- Closes the rear opening of a painting robot's cast base and carries its two cable connectors.
- Datum: centre of the opening, x across, y up. The opening is 134 × 140 mm in a flat machined face. The plate may reach 80 mm from the datum each way.
- The face has M5 threads at x = ±73, y = −68, 0 and 68.
- Two upright connectors stand side by side. Each body passing through is 34.2 × 81.2 mm. Each flange is 43 × 113 mm and 4 mm thick, with holes for M4 at ±16 and ±51.5 from its centre.
- The locking levers make each connector 57 mm wide. Leave at least 12 mm between them for fingers.
- Plugs are pushed on by hand with up to 200 N.
- One connector brings in the motors' 220 V. The cast base has an earth lead of its own.
- Indoors, paint mist, IP40.
- 1,000 a year.

The plate must hold two connectors stiffly over a large opening and leave room to work their levers.

I laser cut it from 4 mm S235. At 158 × 154 mm it overlaps the opening by 12 mm at the sides and 7 mm above and below. Six 5.5 mm holes match the face.

The connectors stand 72 mm apart. That leaves 15 mm between the levers and keeps them about 4 mm inside the rows of M5 screw heads. Each window is 35 × 82 mm, a close fit round the body that the flange covers.

Eight M4 threads are tapped straight into the plate, so nobody has to hold nuts inside the base. Four millimetres gives more than five turns of thread.

A 37 mm bridge remains between the windows. A 200 N push puts 50 N on each connector screw; the inner ones lie 18.5 mm from the nearest support. That bends the bridge at about 9 MPa. The plate is tumbled to break its edges, then powder coated black, with plugs in the M4 threads to keep the coat out.

Coated all over, the plate would have no sure earth, and it carries the 220 V connector. So a masking dot leaves an 11 mm circle of bare steel round one corner M5 hole, on the outside. A 10 mm serrated washer under that screw's head bites into it, clear of the levers. The screw goes into a clean thread without thread-locker, and so ties the plate to the earthed base.

CAD program (build123d, mm):

```python
"""Connector plate."""

from collections import namedtuple
from math import acos, atan2, cos, degrees, hypot, radians, sin, tan
from build123d import *

PITCH = {3: 0.5, 4: 0.7, 5: 0.8, 6: 1, 8: 1.25, 10: 1.5, 12: 1.75, 14: 2, 16: 2, 20: 2.5}
TAP_DRILL = {3: 2.5, 4: 3.3, 5: 4.2, 6: 5, 8: 6.8, 10: 8.5, 12: 10.2, 14: 12, 16: 14}
CLEAR = {3: 3.4, 4: 4.5, 5: 5.5, 6: 6.6, 8: 9, 10: 11, 12: 13.5, 14: 15.5, 16: 18}
DRILL_POINT = tan(radians(20))  # 140 degree drills


def side(way, origin=(0, 0, 0)):
    """A sketch plane that faces the named way; heights on it are measured along that way."""
    normal, across = {"up": ((0, 0, 1), (1, 0, 0)), "down": ((0, 0, -1), (1, 0, 0)), "left": ((0, 1, 0), (1, 0, 0)),
                      "right": ((0, -1, 0), (1, 0, 0)), "front": ((1, 0, 0), (0, 1, 0)), "rear": ((-1, 0, 0), (0, 1, 0))}[way]
    return Plane(origin, across, normal)


UP, DOWN, LEFT, RIGHT, FRONT, REAR = map(side, ("up", "down", "left", "right", "front", "rear"))


def polar(r, angle, at=(0, 0)):
    return at[0] + r * cos(radians(angle)), at[1] + r * sin(radians(angle))


def corners(dx, dy, at=(0, 0)):
    return [(at[0] + i * dx, at[1] + j * dy) for i, j in ((1, 1), (-1, 1), (-1, -1), (1, -1))]


def outline(points):
    """A closed wire through corners (x, y) or (x, y, fillet radius)."""
    turns = []
    for k, (x, y, *r) in enumerate(points):
        here = Vector(x, y)
        back, on = ((Vector(*points[i % len(points)][:2]) - here).normalized() for i in (k - 1, k + 1))
        if r and r[0]:
            half = acos(back.dot(on)) / 2
            turns.append([here + back * (r[0] / tan(half)), here + (back + on).normalized() * (r[0] / sin(half) - r[0]), here + on * (r[0] / tan(half))])
        else:
            turns.append([here])
    edges = []
    for turn, following in zip(turns, turns[1:] + turns[:1]):
        if len(turn) == 3:
            edges.append(Edge.make_three_point_arc(*turn))
        edges.append(Edge.make_line(turn[-1], following[0]))
    return Wire(edges)


def hull_spans(circles):
    """The tangents, from point to point, of a band round circles (x, y, r) that are listed anticlockwise."""
    spans = []
    for (x0, y0, r0), (x1, y1, r1) in zip(circles, circles[1:] + circles[:1]):
        out = degrees(atan2(y1 - y0, x1 - x0) - acos((r0 - r1) / hypot(x1 - x0, y1 - y0)))
        spans.append((polar(r0, out, (x0, y0)), polar(r1, out, (x1, y1)), out))
    return spans


def hull(circles, grow=0):
    """The wire of that band: a circle, slot, teardrop or rounded rectangle."""
    circles = [(x, y, r + grow) for x, y, r in circles]
    if len(circles) == 1:
        return Wire.make_circle(circles[0][2], Plane((*circles[0][:2], 0)))
    spans, edges = hull_spans(circles), []
    for (x, y, r), (_, start, a0), (end, further, a1) in zip(circles, spans[-1:] + spans, spans):
        edges += [Edge.make_three_point_arc(start, polar(r, a0 + (a1 - a0) % 360 / 2, (x, y)), end), Edge.make_line(end, further)]
    return Wire(edges)


def disc(d, at=(0, 0)):
    return [(*at, d / 2)]


def oblong(x0, x1, half, r, y=0):
    return [(x1 - r, y + half - r, r), (x0 + r, y + half - r, r), (x0 + r, y - half + r, r), (x1 - r, y - half + r, r)]


def half_section(points):
    return Face(Plane.XZ.location * outline(points))


def turned(points, plane=UP, at=(0, 0)):
    """The body of revolution of corners (r, height) about the plane's normal."""
    return plane.location * Pos(*at) * Solid.revolve(half_section(points), 360, Axis.Z)


class Holes(namedtuple("Holes", "plane points top d depth kind", defaults=["drill"])):
    """Holes from the height top: "drill" and "ream" go through, "flat" is a counterbore, "pin" and "tap" are blind, "tap through" is not."""

    def drill_depth(self):
        return self.depth + (3 * PITCH[self.d] if self.kind == "tap" else 1.5 * (self.kind == "pin"))

    def drill_size(self):
        return TAP_DRILL[self.d] if "tap" in self.kind else round(self.d - 0.2, 1) if self.kind in ("ream", "pin") else self.d

    def solids(self):
        r, end = self.d / 2, self.top - self.depth
        profile = [(0, self.top), (r, self.top), (r, end), (0, end)]
        if self.kind in ("tap", "pin"):
            core, floor = self.drill_size() / 2, self.top - self.drill_depth()
            profile[3:] = [(core, end), (core, floor), (0, floor - core * DRILL_POINT)]
        return [turned(profile, self.plane, at) for at in self.points]

    def places(self, height):
        """Where the screws of these holes stand, with their heads at that height."""
        return [self.plane.location * Pos(*at, height) for at in self.points]

    def threads(self, male=False):
        return [{"male": male, "d": self.d, "pitch": PITCH[self.d], "from": list(a.position), "to": list(b.position)}
                for a, b in zip(self.places(self.top), self.places(self.top - self.depth))]


def cuts(*features):
    return [solid for feature in features for solid in feature.solids()]


def plate(circles, thickness, windows=(), holes=()):
    with BuildPart() as sheet:
        with BuildSketch():
            add(Face(hull(circles)))
            for window in windows:
                add(Face(hull(window)), mode=Mode.SUBTRACT)
        extrude(amount=thickness)
        if holes:
            add(cuts(*holes), mode=Mode.SUBTRACT)
    return sheet.part


BOX_HALF = 80
PLATE_SCREWS = [(y, z) for y in (-73, 73) for z in (-68, 0, 68)]  # round one corner hole 11 mm stays bare of coat, outside, for an earthing washer
Plate = namedtuple("Plate", "circles thickness windows holes", defaults=[(), ()])
SOCKETS, SOCKET_HOLES, SOCKET_CUT = [(-36, 0), (36, 0)], (16, 51.5), (17.5, 41)  # heavy-duty connectors, size 16B, for signals and power: 57 wide over their levers
PANEL_T = 4
SOCKET_TAPS = Holes(UP, [at for socket in SOCKETS for at in corners(*SOCKET_HOLES, socket)], PANEL_T, 4, PANEL_T, "tap through")
PANEL = Plate(oblong(-BOX_HALF + 1, BOX_HALF - 1, 77, 6), PANEL_T,
              [*[oblong(x - SOCKET_CUT[0], x + SOCKET_CUT[0], SOCKET_CUT[1], 2) for x, _ in SOCKETS], *[disc(CLEAR[5], at) for at in PLATE_SCREWS]], [SOCKET_TAPS])

result = plate(*PANEL)
```
